The moving part of a linear motor is a flat tray with two magnets, hung between spring bands. 60 a year.

Datum: the tray's centre, y along the stroke.

- Magnets: two blocks, 64 mm across, 35 mm along y and 8 mm thick, of opposite polarity, both faces exposed.
- It runs between two poles 10 mm apart, with nylon guides 0.3 mm proud of each. The room across is 99 mm.
- Bands 56 mm wide lie on its ends at y = ±57, each with M4 screws at x = ±16 and 3 mm pins at x = ±24. They flex over the tray's edges.
- A sensor's M3 stud enters along y at x = 39, on a shoulder at y = 46.
- Thrust is 400 N at peak; side pull toward a pole reaches 150 N and should be kept low.
- The coils' field alternates at 60 Hz. Low mass matters.

The gap sets the thickness: 8 mm, flush with the magnets, leaves 0.7 mm to the nylon guides on each side. 6061 is light and non-magnetic, but it conducts, so a closed frame round each magnet would act as a shorted turn. A 3.2 mm slit through one side of each frame opens it.

The magnets stand 12 mm apart. I estimate that this halves their side pull compared with blocks set close together. Their windows are 0.2 mm larger all round for adhesive, with 5 mm reliefs where a cutter can't leave square corners. At 400 N the bond sees about 0.2 MPa. Heat loads it more: a tray 25 K warmer outgrows a magnet by 0.02 mm at each end of its 64 mm, which shears the 0.2 mm glue line by 10%. That is about 3 MPa in a rubber-toughened acrylic, so the adhesive must be of that kind; a rigid epoxy could crack.

The body is 86 × 92 mm, with 56 mm wide ends reaching y = ±57. The end threads are 10 mm deep and stop short of the windows. The outer edges of both faces are rounded to 1 mm: they lead the tray in between the guides, and the bands bend over them. It is milled from plate, drilled in a jig and tumbled.

The part in CadQuery (millimetres):

```python
"""Magnet tray. Lies flat, and strokes along its y. The rib halves the magnets' pull toward a pole; the slits keep the frames from being shorted turns.
The rounded edges lead it in between the nylon guides, and the bands bend over them."""

import cadquery as cq

PITCH = {3: 0.5, 4: 0.7, 5: 0.8, 6: 1, 8: 1.25}
TAP_DRILL = {3: 2.5, 4: 3.3, 6: 5, 8: 6.8}
POLE_W = 64
MAGNET_L = 35
MAGNET_T = 8
MAGNET_GAP = 12
GLUE_LINE = 0.2
MAGNET_RELIEF = 5
TRAY_L, TRAY_W, TRAY_BODY, TRAY_THREAD, TRAY_EDGE, TRAY_SLIT = 114, 86, 92, 10, 1, 3.175
PIN_D = 3
PIN_Y = 24
PIN_DEPTH = 7
PIN_PRESS = 0.02
BAND_W = 56
BAND_SCREW_Y = 16
LVDT_Y = 39
LVDT_THREAD = 6.5


def corners(x, y):
    return [(x, y), (-x, y), (-x, -y), (x, -y)]


def on_face(end, y):
    """Workplane on a face at y that looks along +y (end = 1) or -y (end = -1), with its x along the tray's x."""
    return cq.Workplane(cq.Plane(origin=(0, y, 0), xDir=(1, 0, 0), normal=(0, end, 0)))


def drill_depth(size, depth):
    return depth + 3 * PITCH[size]


def tapped(part, face, points, size, depth):
    return (
        part.copyWorkplane(face)
        .pushPoints(points)
        .hole(size, depth)
        .pushPoints(points)
        .hole(TAP_DRILL[size], drill_depth(size, depth))
    )


MAGNET_WINDOW = (POLE_W + 2 * GLUE_LINE, MAGNET_L + 2 * GLUE_LINE)
MAGNET_ROWS = [side * (MAGNET_GAP + MAGNET_L) / 2 for side in (1, -1)]
MAGNET_CORNERS = [(x, row + y) for row in MAGNET_ROWS for x, y in corners(MAGNET_WINDOW[0] / 2 - 1, MAGNET_WINDOW[1] / 2 - 1)]


tray = (
    cq.Workplane("XY")
    .box(TRAY_W, TRAY_BODY, MAGNET_T)
    .edges("|Z")
    .fillet(1.5)
    .union(cq.Workplane("XY").box(BAND_W, TRAY_L, MAGNET_T))
    .edges("|Z")
    .filter(lambda e: abs(abs(e.Center().x) - BAND_W / 2) + abs(abs(e.Center().y) - TRAY_BODY / 2) < 0.01)
    .fillet(7)
    .faces("|Z")
    .edges()
    .fillet(TRAY_EDGE)
)

tray = (
    tray.copyWorkplane(cq.Workplane("XY"))
    .pushPoints([(0, row) for row in MAGNET_ROWS])
    .rect(*MAGNET_WINDOW)
    .cutThruAll()
    .pushPoints([(-TRAY_W / 2, row) for row in MAGNET_ROWS])
    .rect(TRAY_W, TRAY_SLIT)
    .cutThruAll()
    .pushPoints(MAGNET_CORNERS)
    .circle(MAGNET_RELIEF / 2)
    .cutThruAll()
)

for end in (-1, 1):
    face = on_face(end, end * TRAY_L / 2)
    tray = tapped(tray, face, [(-BAND_SCREW_Y, 0), (BAND_SCREW_Y, 0)], 4, TRAY_THREAD)
    pins = [(-PIN_Y, 0), (PIN_Y, 0)]
    tray = (
        tray.copyWorkplane(face)
        .pushPoints(pins)
        .hole(PIN_D - PIN_PRESS, PIN_DEPTH + 1)
        .pushPoints(pins)
        .hole(PIN_D - 0.2, PIN_DEPTH + 2)
    )

tray = tapped(tray, on_face(1, TRAY_BODY / 2), [(LVDT_Y, 0)], 3, LVDT_THREAD)

result = tray
```
